This part joins a mount's horizontal shaft to the dovetail rail of a telescope. Distances start at the shaft's end face.

Towards the telescope, the rail's back is at 19 mm, 44 mm wide, with flanks leaning in 15 degrees. A jaw, 32 mm long and 9.8 thick, grips the lower flank. Two M4 shoulder screws guide it, 29.5 mm below the axis and 10 mm to each side, and an M6 hand screw at 24 mm pushes it. The rail must stay in when that is slack. A stop screw in the rail's lower flank meets this part once the telescope has slid 15 mm back; forwards, the rail slides out to be taken off.

Behind the face, the shaft is 29.96 mm across, with three M5 holes on a 9 mm radius. A 56 mm bearing boss begins at 8 mm and the arm at 19. Two 8 mm pegs, 44 mm from the axis and 115.3 degrees apart, reach to 11 mm and must limit the swing to 100 degrees. The telescope's 110 N acts at 159 mm, outdoors. Yearly: 4,000.

The weight acts 140 mm from the rail's back, which tips the rail with 15 N m, or about 350 N at its edges. Both walls of the channel are therefore undercut. The mouth is 38.5 mm, so a 44 mm rail can't tip out with the screw slack. The channel's ends are open: only the rail's stop screw keeps a telescope that points up from sliding out backwards, and nothing stops it forwards, so it must be held while the screw is slack.

The body is an A380 die casting, a ribbed bell, 55.5 mm deep over its clamp boss and open towards the arm. A die that opens along the shaft can't draw an undercut channel, so it is cast as a narrower straight slot and milled with a 14 degree cutter.

The shaft enters a bored seat, 30 mm across and 3 mm deep. Its screws go in from the channel, countersunk in a recess, so the rail passes over them. Below, the M6 screw runs through two walls, 4.5 mm in the hollow boss and 5 mm behind the jaw, which give it about 9.5 mm of thread. That is over one and a half diameters, enough for a hand screw in A380. Both walls are tapped in one pass, so that their threads line up.

Inside, one rib, about 3.7 mm wide where it meets the pegs, stops the swing at 100 degrees. Powder coat covers all but the machined seats.

The part in CadQuery (millimetres):

```python
"""Saddle. z = 0 is the shaft's end face; the telescope lies towards -z, the arm towards +z and the jaw towards -y."""

import math
import cadquery as cq

DRAFT = 1.5
CAST = 4
STOCK = 0.4
SPIGOT_D = 32
SHAFT_END_D, SHAFT_SEAT, SHAFT_FLOOR, SHAFT_SCREW_R = 30, 3, 5, 9
RAIL_W = 44
JAW_FLANK = 14
SADDLE_FACE = -31
SADDLE_FLOOR = -19
SADDLE_END = 17.5
SADDLE_R = 52
SADDLE_GAP = 22.5
CLAMP_Z = -24
JAW_L = 32
JAW_BACK = 36
JAW_TRAVEL = 0.8
JAW_SCREWS = [(-10, -29.5), (10, -29.5)]


def tan(angle):
    return math.tan(math.radians(angle))


def turned(points):
    """A profile of (r, z) revolved about z."""
    return cq.Workplane("XZ").polyline(points).close().revolve(360, (0, 0, 0), (0, 1, 0))


def drum(r, root, tip):
    """A drafted round body, of radius r at its root."""
    return turned([(0, root), (r, root), (r - abs(tip - root) * tan(DRAFT), tip), (0, tip)])


def peg(d, root, tip):
    """A drafted boss or cored hole, of diameter d at its tip."""
    return drum(d / 2 + abs(tip - root) * tan(DRAFT), root, tip)


def raised(x0, x1, y0, y1, root, tip, radius=0):
    """An oblong extruded from its root, narrowing toward its tip."""
    oblong = cq.Sketch().rect(x1 - x0, y1 - y0)
    if radius:
        oblong = oblong.vertices().fillet(radius).reset()
    plane = cq.Plane(((x0 + x1) / 2, (y0 + y1) / 2, root), (1, 0, 0), (0, 0, tip - root))
    return cq.Workplane(plane).placeSketch(oblong).extrude(abs(tip - root), taper=DRAFT)


def across(points, reach=100):
    """A side profile of (y, z) extruded both ways."""
    return cq.Workplane("YZ", origin=(-reach, 0, 0)).polyline(points).close().extrude(2 * reach)


def underside(z):
    """A workplane at height z that faces down."""
    return cq.Workplane(cq.Plane((0, 0, z), (1, 0, 0), (0, 0, -1)))


def sink_d(clearance):
    return 2.24 * int(clearance)


def shaft_hub(root):
    """The cored boss that the shaft's end is seated in and screwed to."""
    seat = cq.Workplane("XY", origin=(0, 0, STOCK)).circle(SHAFT_END_D / 2 - STOCK).extrude(SHAFT_SEAT - STOCK)
    return peg(SHAFT_END_D + 9, root, SHAFT_SEAT).cut(seat)


def jaw_pocket(wall):
    x, y = JAW_L / 2 + 1.1 + wall, JAW_BACK + JAW_TRAVEL + 1.4 + wall
    return raised(-x, x, -y, -10, -45, SADDLE_FLOOR + wall, 1.5 + wall)


def saddle_casting():
    undercut = (SADDLE_FLOOR - SADDLE_FACE) * tan(JAW_FLANK) + 2 * STOCK
    upper, lower, floor, under = RAIL_W / 2 - undercut, undercut - SADDLE_GAP, SADDLE_FLOOR - STOCK, SADDLE_FLOOR + CAST

    body = turned([(0, SADDLE_FACE), (SADDLE_R, SADDLE_FACE), (SADDLE_R + 2, 11), (SADDLE_R + 5.5, 15), (SADDLE_R + 5.6, SADDLE_END), (0, SADDLE_END)])
    body = body.edges(cq.selectors.NearestToPointSelector((0, 0, 11))).fillet(4)
    body = body.faces("<Z").edges().fillet(2)
    body = body.union(raised(-15, 15, -59, -15, SADDLE_END, -38, 4))
    body = body.cut(across([(lower, floor), (upper, floor), (upper + 0.8, -45), (lower - 0.8, -45)]))
    body = body.cut(jaw_pocket(0))

    core = drum(SADDLE_R - 2, SADDLE_END, SADDLE_FACE + CAST).faces("<Z").edges().fillet(1)
    core = core.union(raised(-10.5, 10.5, -54.5, -15, SADDLE_END, -34, 2))
    roof = across([(-26.5, under), (26, under), (27, -45), (-27.5, -45)])
    core = core.cut(roof.faces(">Z").edges("|X").fillet(1)).cut(jaw_pocket(CAST + 1))
    core = core.cut(raised(36, 56, -3, 3, SADDLE_FACE, SADDLE_END - 0.5))  # meets the arm's two stops
    rib = raised(17, 56, -2.2, 2.2, SADDLE_FACE, 2)
    for angle in range(0, 360, 60):
        core = core.cut(rib.rotate((0, 0, 0), (0, 0, 1), angle))
    for x, y in JAW_SCREWS:
        core = core.cut(peg(10, under, SADDLE_FLOOR + 9).translate((x, y, 0)))

    return body.cut(core).union(shaft_hub(under - 1)).cut(peg(SPIGOT_D - 1, floor, -SHAFT_FLOOR))


lean = 20 * tan(JAW_FLANK)
channel = [(-SADDLE_GAP, SADDLE_FLOOR), (RAIL_W / 2, SADDLE_FLOOR), (RAIL_W / 2 - lean, SADDLE_FLOOR - 20), (lean - SADDLE_GAP, SADDLE_FLOOR - 20)]
saddle = saddle_casting().cut(across(channel))
saddle = saddle.cut(cq.Workplane("XY").circle(SHAFT_END_D / 2).extrude(SHAFT_SEAT))

saddle = (
    saddle.copyWorkplane(underside(-SHAFT_FLOOR))
    .polarArray(SHAFT_SCREW_R, 0, 360, 3)
    .cskHole(5.5, sink_d(5.5), 90, SHAFT_FLOOR + 1)
)
saddle = saddle.copyWorkplane(cq.Workplane("XZ", origin=(0, -58, CLAMP_Z))).hole(6, 22)
saddle = (
    saddle.copyWorkplane(underside(SADDLE_FLOOR))
    .pushPoints([(x, -y) for x, y in JAW_SCREWS])
    .hole(4, 10.5)
)

result = saddle
```
